We need 300 a year of the removable jaw that lets a welder take the torch off a robot. It presses the torch's sleeve, which a 2 mm slit lets close on the torch, into a fixed jaw. The sleeve is Ø46 for 42 mm, with a Ø56 rim, 4 mm thick, beyond the jaws at the lead's end. With the torch's axis and the mid-height of the Ø46 length as datum, the fixed jaw's face lies 0.75 mm behind the axis and has four M5 threads, 11.5 mm deep, at ±29 mm across and ±10.5 mm height. The torch lead pulls along the axis with 150 N. Leads and clothing brush past the outside, spatter lands on it, and its mass counts against the robot's payload.

Four screws draw this jaw onto the sleeve, and friction holds the torch. Even 1 kN a screw gives 4 × 1,000 × 0.2 × 2 = 1,600 N over both jaws at a friction coefficient of 0.2, about ten times the lead's pull.

The jaw's face stops 0.75 mm in front of the axis. The 1.5 mm gap that remains means the screws load the sleeve and not the two faces.

It is milled from a 6061 block, 76 mm wide, 42 high and reaching 32 mm from the axis. The outer corners are bevelled by 20 mm, which removes weight and edges that would catch a lead. The screws stand under those bevels, so Ø10 counterbores run down to flat seats 9 mm from the axis. The heads are sunk there, and M5 × 20 screws reach about 10 mm into the threads. Left as cut, the edges round both ends would be square, and each counterbore would leave a sharp 45° lip on its bevel that can cut a lead or a sleeve. So the ends' outer edges and these lips are broken by 0.5 mm, and the corners that run from end to end are rounded to 1 mm.

The model, in build123d:

```python
"""Clamp cap."""

from build123d import *

CLAMP_W, CLAMP_H, CLAMP_HALF, CLAMP_NOSE, CLAMP_GAP = 76, 42, 32, 36, 1.5
CLAMP_EDGE, CLAMP_CORNER_R = 0.5, 1  # leads and clothing brush past
CLAMP_SCREWS = [(y, z) for y in (29, -29) for z in (10.5, -10.5)]
SLEEVE_D = 46
CLEAR = {2: 2.2, 2.5: 2.9, 3: 3.4, 4: 4.5, 5: 5.5, 6: 6.6, 8: 9}


def broken(points):
    """The corners of a profile; a third number chamfers that corner."""
    out = []
    for before, p, after in zip([points[-1], *points], points, [*points[1:], points[0]]):
        here = Vector(p[0], p[1])
        ends = [here + (Vector(q[0], q[1]) - here).normalized() * p[2] for q in (before, after)] if len(p) > 2 else [here]
        out += [(v.X, v.Y) for v in ends]
    return out


def outline(points, plane=Plane.XY, radius=0):
    with BuildSketch() as sketch:
        add(Face(Wire.make_polygon(broken(points))))
        if radius:
            fillet(sketch.vertices(), radius)
    face = sketch.sketch.face()
    return plane * (face if face.normal_at().Z > 0 else -face)


def clamp_half(nose):
    """One jaw on the +X side of the torch."""
    w, slope = CLAMP_W / 2, (CLAMP_W - nose) / 2
    with BuildPart() as part:
        with BuildSketch():
            add(outline([(CLAMP_GAP / 2, -w), (CLAMP_HALF, -w, slope), (CLAMP_HALF, w, slope), (CLAMP_GAP / 2, w)], radius=CLAMP_CORNER_R))
        extrude(amount=CLAMP_H / 2, both=True)
        chamfer(part.edges().group_by(Axis.Z)[0] + part.edges().group_by(Axis.Z)[-1], CLAMP_EDGE)
        Hole(SLEEVE_D / 2)  # its edges lie against the sleeve
    return part.part


CLAMP_SEAT, CLAMP_SINK_R = 9, 5

with BuildPart() as part:
    add(clamp_half(CLAMP_NOSE))
    with Locations(*[Pos(CLAMP_HALF, y, z) * Rot(0, 90, 0) for y, z in CLAMP_SCREWS]):
        CounterBoreHole(CLEAR[5] / 2, CLAMP_SINK_R, CLAMP_HALF - CLAMP_SEAT)
    for y, z in CLAMP_SCREWS:  # breaks the lip that each counterbore leaves on its bevel
        side, x = y / abs(y), CLAMP_HALF + CLAMP_NOSE / 2 - abs(y)  # the screw's axis passes the bevel at x
        for out in (CLAMP_EDGE, -2 * CLAMP_EDGE):  # from a wide oval outside the bevel to a narrow one within the counterbore
            more = out + CLAMP_EDGE
            with BuildSketch(Plane((x + out, y, z), (1, -side, 0), (1, side, 0))):
                Ellipse(CLAMP_SINK_R * 2**0.5 + more, CLAMP_SINK_R + more)
        loft(mode=Mode.SUBTRACT)

result = part.part
```
